Power leaves a central gearbox sideways, and a shaft on each side carries it to a belt pulley at the outside of a mulching head. Design that shaft; 120 a year.

Distances are from the gearbox's centre, outward:
- The gearbox stub ends at 128. A gear coupling joins it to the shaft; the coupling's keyed 35 mm bore ends at 176.
- A flange bearing with a 40 mm bore sits on the wall at 647, and its inner ring ends at 698.
- The pulley starts at 706. Its hub is 34 long, with a keyed 35 mm bore. An end washer with an M12 bolt holds it.

Both keys are 10 × 8 × 28. Speed is 2,600 rpm and peak torque 67 Nm. The belts pull sideways with about 2.5 kN, centred at 731. Chips and dust get in.

The bearing wants 40 mm and both hubs want 35 mm, so the shaft is 40 mm bright C45 bar, ground to h7, with only its ends turned down. The long middle, from 176 to 706, keeps its delivered diameter and carries the bearing anywhere along it. Bar that is only drawn, to h9, can be 0.062 mm under size, and at 2,600 rpm the bearing's ring would work loose on it.

The inner end is turned to 34.94 mm from 132 to 176, which leaves 4 mm to the gearbox stub. The outer end runs from 706 to 739, 1 mm short of the hub, so the end washer clamps the pulley against the shoulder and not the shaft.

The belts bend the shaft most at the bearing, whose balls run 21 mm out from the wall, at 668: 2.5 kN × 63 mm / 6,280 mm³ = 25 MPa. At the shoulder it is 2.5 kN × 25 mm / 4,190 mm³ = 15 MPa. Both are low.

The key seats are 5 mm deep. At 67 Nm a key carries 3.8 kN on 18 × 3 mm of hub, or 71 MPa. The M12 thread is 24 mm deep.

The part in build123d (millimetres):

```python
"""Cross shaft."""

import math
from build123d import *

PITCH = {4: 0.7, 5: 0.8, 6: 1, 8: 1.25, 10: 1.5, 12: 1.75, 14: 2, 16: 2, 22: 1, 27: 2}
SHAFT_TAP = 24
UCF208 = (40, 130, 102, 17, 38, 51.2, 80, 53)
PULLEY_Y = 706
PULLEY_HUB = 34
PULLEY_BORE = 35
KEY, KEY_DEPTH = (28, 10, 8), 5  # DIN 6885
KEY_SEAT = (*KEY[:2], KEY_DEPTH)
GEARBOX_HALF = 128
COUPLING_YS = (84, 176)
SHAFT_START, SHAFT_KEY_Y, SEAT_D = GEARBOX_HALF + 4, 154, PULLEY_BORE - 0.06
X = Vector(1, 0, 0)
Z = Vector(0, 0, 1)


def edges_through(corners, closed=True):
    """Lines from corner to corner, with an arc at each corner that has a radius."""
    points, runs = [Vector(*c[:2]) for c in corners], []
    for k, (corner, point) in enumerate(zip(corners, points)):
        if len(corner) < 3:
            runs.append([point])
            continue
        back, on = (points[k - 1] - point).normalized(), (points[(k + 1) % len(points)] - point).normalized()
        half, radius = math.radians(back.get_angle(on)) / 2, corner[2]
        reach = radius / math.tan(half)
        runs.append([point + back * reach, point + (back + on).normalized() * (radius / math.sin(half) - radius), point + on * reach])
    edges = []
    for k, run in enumerate(runs):
        if len(run) == 3:
            edges.append(Edge.make_three_point_arc(*run))
        if (closed or k < len(runs) - 1) and (run[-1] - runs[(k + 1) % len(runs)][0]).length > 1e-6:
            edges.append(Edge.make_line(run[-1], runs[(k + 1) % len(runs)][0]))
    return edges


def face_of(edges):
    face = Face(Wire(edges))
    return face if face.normal_at().Z > 0 else -face


def spin(corners, mode=Mode.ADD, at=Location()):
    """Revolves an outline (radius, z) about z."""
    add(at * Solid.revolve(Plane.XZ * face_of(edges_through(corners)), 360, Axis.Z), mode=mode)


def shaft(steps, c=1):
    """The outline of a stepped shaft from (diameter, from, to), with both ends chamfered."""
    side = [(d / 2, z) for d, *ends in steps for z in ends]
    (r0, z0), (r1, z1) = side[0], side[-1]
    return [(0, z0), (r0 - c, z0), (r0, z0 + c), *side[1:-1], (r1, z1 - c), (r1 - c, z1), (0, z1)]


def tap_hole(d, z, way, depth, at=Location()):
    """A blind thread on the axis, with the tap drill running on below it."""
    core, deep = (d - PITCH[d]) / 2, depth + 4 * PITCH[d]
    spin([(r, z + way * k) for r, k in ((0, 0), (d / 2, 0), (d / 2, depth), (core, depth), (core, deep), (0, deep + core * math.tan(math.radians(20))))], Mode.SUBTRACT, at)


SHAFT_END = PULLEY_Y + PULLEY_HUB - 1
KEY_Y = PULLEY_Y + PULLEY_HUB / 2 - 0.5


def key_seat(z, size=KEY_SEAT, d=PULLEY_BORE):
    long, wide, deep = size
    with BuildSketch(Plane((d / 2 - deep, 0, z), Z, X)) as flat:
        SlotOverall(long, wide)
    extrude(flat.sketch, deep + 1, mode=Mode.SUBTRACT)


with BuildPart() as part:
    spin(shaft([(SEAT_D, SHAFT_START, COUPLING_YS[1]), (UCF208[0], COUPLING_YS[1], PULLEY_Y), (SEAT_D, PULLEY_Y, SHAFT_END)]))
    tap_hole(12, SHAFT_END, -1, SHAFT_TAP)
    key_seat(KEY_Y)
    key_seat(SHAFT_KEY_Y)

result = part.part
```
